- Hinge leaf for the inner glass door of an incubator; two carry the door, 460 mm apart.
- Datum: hinge pin's axis, and the leaf's mid-height.
- Pin: 5.8 mm across, held in a fork with 56 mm between its arms. A washer 1.6 mm thick lies under the leaf.
- Pane: a soft pad on it, 30 wide and 52 high, is centred 44 mm from the axis. The pad's face lies 5 mm behind the axis.
- Two M4 screws pass through leaf, pad and pane, 44 mm from the axis and 17 mm above and below mid-height.
- Load: the door weighs 48 N, centred 270 mm from the axis. Someone may lean on its free edge, at 528 mm, with 100 N. The upper leaf is then pulled with (48 × 270 + 100 × 528) / 460 = 143 N.
- Warm, humid air; 180 °C when sterilising; 70 % ethanol.
- Make 4,000 a year.

The leaf must hold a heavy pane without pressing on it at one point. It is 2 mm 304 stainless, laser cut, with one end curled into the eye. The curl needs no separate tube and no weld, and the steel stands moisture and heat.

The eye is 6 mm inside, which gives the pin 0.2 mm of play. Its outside radius is 5 mm, so the flat part runs off it in line with the pad's face and needs no further bend.

The flat reaches 59 mm from the axis, to the pad's far edge, and is 52.8 mm high. It therefore covers the whole pad and spreads the screws' force over the glass. This height also leaves 1.6 mm at each end in the fork: one for the washer, one as play. The leaf is the same either way up.

The pull acts 4 mm from the middle of the sheet. Across the two 4.5 mm screw holes that gives 143 × 4 / (43.8 × 2² / 6) = 20 MPa of bending, far below yield. The outer corners are rounded to 3 mm.

CAD program (build123d, mm):

```python
"""Glass leaf."""

from build123d import *

PLATE = 2
HINGE_H = 60
EYE_R = 3
THRUST = 1.6
CLAMP_X = 226
CLAMP_W = 30
CLAMP_PITCH = 34
FORK_X = -270
WAYS = {"+X": (1, 0, 0), "-X": (-1, 0, 0), "+Y": (0, 1, 0), "-Y": (0, -1, 0), "+Z": (0, 0, 1), "-Z": (0, 0, -1)}
ACROSS = {"+X": "+Y", "-X": "-Y", "+Y": "-X", "-Y": "+X", "+Z": "+X", "-Z": "+X"}
ON, UNDER = (Align.CENTER, Align.CENTER, Align.MIN), (Align.CENTER, Align.CENTER, Align.MAX)
CUT = Mode.SUBTRACT


def spot(way, level, place=(0, 0)):
    """A place on a face that looks that way; level is the face's own coordinate, place the other two."""
    origin = list(place)
    origin.insert("XYZ".index(way[1]), level)
    return Location(Plane(tuple(origin), WAYS[ACROSS[way]], WAYS[way]))


def spots(way, level, places):
    return [spot(way, level, place) for place in places]


def holes(where, d, depth=3):
    with Locations(*where):
        Cylinder(d / 2, depth, align=UNDER, mode=CUT)


def knuckle(low, high, t):
    """A curl round the y axis, and the tab that leads to it."""
    with BuildPart() as curl:
        with Locations((5, (low + high) / 2, -EYE_R - t)):
            Box(10, high - low, t, align=ON)
        revolve(curl.faces().sort_by(Axis.X)[0], Axis.Y, 295)
    return curl.part


reach, half = -CLAMP_X - FORK_X, HINGE_H / 2 - PLATE - THRUST
with BuildPart() as leaf:
    add(knuckle(-half, half, PLATE))
    extrude(leaf.faces().sort_by(Axis.X)[-1], reach + CLAMP_W / 2 - 10)
    fillet(leaf.edges().filter_by(Axis.Z).group_by(Axis.X)[-1], 3)
    holes(spots("-Z", -EYE_R - PLATE, [(reach, s * CLAMP_PITCH / 2) for s in (-1, 1)]), 4.5)

result = leaf.part
```
